Our quadcopter's camera snaps into a printed mount with some play, and the picture shakes if it can move. Find a way to take up that play.

The camera's board is 11 mm square and sits in grooves 0.3 mm wider than its thickness, resting on two small catches below. Just ahead of the board is the lens holder, an 8.6 mm square block, 3 mm deep front to back, with its corners rounded to 1 mm. A fixed bar crosses above. Its underside is 1.35 mm over the holder's top face, and it covers only the rear 1 mm of that face. The camera weighs 1.2 g and is pushed up into the mount by hand, so the force must stay light. One per craft, 30 craft a year.

Two surfaces face the bar: the board's top edge and the top of the lens holder. The board's edge is only 1.35 − (11 − 8.6)/2 = 0.15 mm below the bar, too close for foam, so a piece of self-adhesive foam goes on the holder. Between its rounded corners that face is 8.6 − 2 = 6.6 mm wide, and it is 3 mm deep; the pad fills it at 6.6 x 3 mm.

The foam is 2 mm thick in a 1.35 mm gap, so the bar squeezes it by a third. That pushes the camera down onto both catches. Since the bar bears only on the rear 1 mm, the force stays small. It also acts ahead of the board, which tips the board against the sides of its grooves and takes up the play there too. The pad is cut from sheet with 0.5 mm corners. How well it steadies the picture has to be tried in flight.

CAD program (FreeCAD, mm):

```python
"""Camera pad."""

import FreeCAD as App
import Part
from FreeCAD import Vector

HOLDER_L = 3
CAMERA_PAD_W, CAMERA_PAD_T, CAMERA_PAD_R = 6.6, 2, 0.5


def make_foam(length, width, r, thickness):
    foam = Part.makeBox(length, width, thickness, Vector(-length / 2, -width / 2, 0))
    upright = [e for e in foam.Edges if abs(e.BoundBox.ZLength - thickness) < 1e-4]
    return foam.makeFillet(r, upright)


result = make_foam(CAMERA_PAD_W, HOLDER_L, CAMERA_PAD_R, CAMERA_PAD_T)
Part.show(result)
```
